The swinging latch bar on a nail nipper's handle needs a spring that holds it in two positions, across the tool and folded 60° down. From the bar's pin, with X outward and Y toward the jaws, the bar's heel shows a flat at X = 2.5 in either position, and its corner lifts the spring 0.33 mm between them. The spring should press with at least 10 N at rest. It shares the handle's 1.6 mm slot with the bar, and can anchor in a blind hole of 1.45 mm diameter and 3.7 mm depth, whose mouth is at (5.7, 13.8) and which runs outward, 13.8° below X. There is no room for a fastener. It goes through steam at 134 °C, and 20,000 are needed a year.

One piece of 301 stainless spring wire with a single bend does the job without a fastener. A short tang sits in the blind hole, and the leg runs down the slot to 1.8 mm below the pin. The heel pushes the leg outward, which keeps the tang in its hole.

The wire is 1.4 mm, which fits both the hole and the slot. As a cantilever about 14 mm long it has a stiffness of roughly 36 N/mm, less what the bend gives away, so the 0.33 mm lift adds about 9 N to the 10 N at rest. The bending stress is then 19 x 14.4 / 0.269 = 1,020 MPa, somewhat more on the inside of the bend, so spring-hard wire is needed.

The bend has a radius of 2.1 mm on the wire's centreline, 1.5 times its diameter. It is left more open than it sits, and this gives the preload.

The model, in CadQuery:

```python
"""Latch spring. A crook of wire, bent further open than it sits. Its leg presses on the heel of the latch, which keeps its tang in the handle.

It is drawn as it sits, with the origin at the pivot of the nipper's jaws. The latch's pin is at HINGE.
"""

from math import cos, degrees, radians, sin
import cadquery as cq

RELIEF = 0.5
NECK = 18
SPLAY = 22
STRAIGHT = 40.5
BOW_R = 48
HINGE = (12.1, -98.8)
HEEL_FLAT = 2.5
WIRE, LOOP_AT, LOOP_R = 1.4, 70.5, 2.1
TANG = 3.7
LEG_PAST_PIN = 1.8


def polar(length, angle):
    return cq.Vector(length * cos(radians(angle)), length * sin(radians(angle)), 0)


BOW_CENTRE = cq.Vector(RELIEF, -NECK, 0) + polar(STRAIGHT, SPLAY - 90) - polar(BOW_R, SPLAY)


def station(distance, out=0):
    """The plane across the right handle, so far from the neck on a line that runs `out` behind its inner face. X points outward."""
    angle = SPLAY - degrees(max(distance - STRAIGHT, 0) / (BOW_R + out))
    origin = BOW_CENTRE + polar(BOW_R + out, angle) + polar(min(distance - STRAIGHT, 0), angle - 90)
    return cq.Plane(origin, xDir=polar(1, angle), normal=polar(1, angle - 90))


def spring_path():
    seat, leg = station(LOOP_AT), HINGE[0] + HEEL_FLAT + WIRE / 2
    knee = seat.origin - seat.xDir * ((seat.origin.x - leg) / seat.xDir.x)
    return [seat.origin + seat.xDir * TANG, knee, cq.Vector(leg, HINGE[1] - LEG_PAST_PIN, 0)]


points = spring_path()
path = cq.Wire.makePolygon(points).fillet(LOOP_R)

result = (
    cq.Workplane(cq.Plane(points[0], normal=points[1] - points[0]))
    .circle(WIRE / 2)
    .sweep(path)
)
```
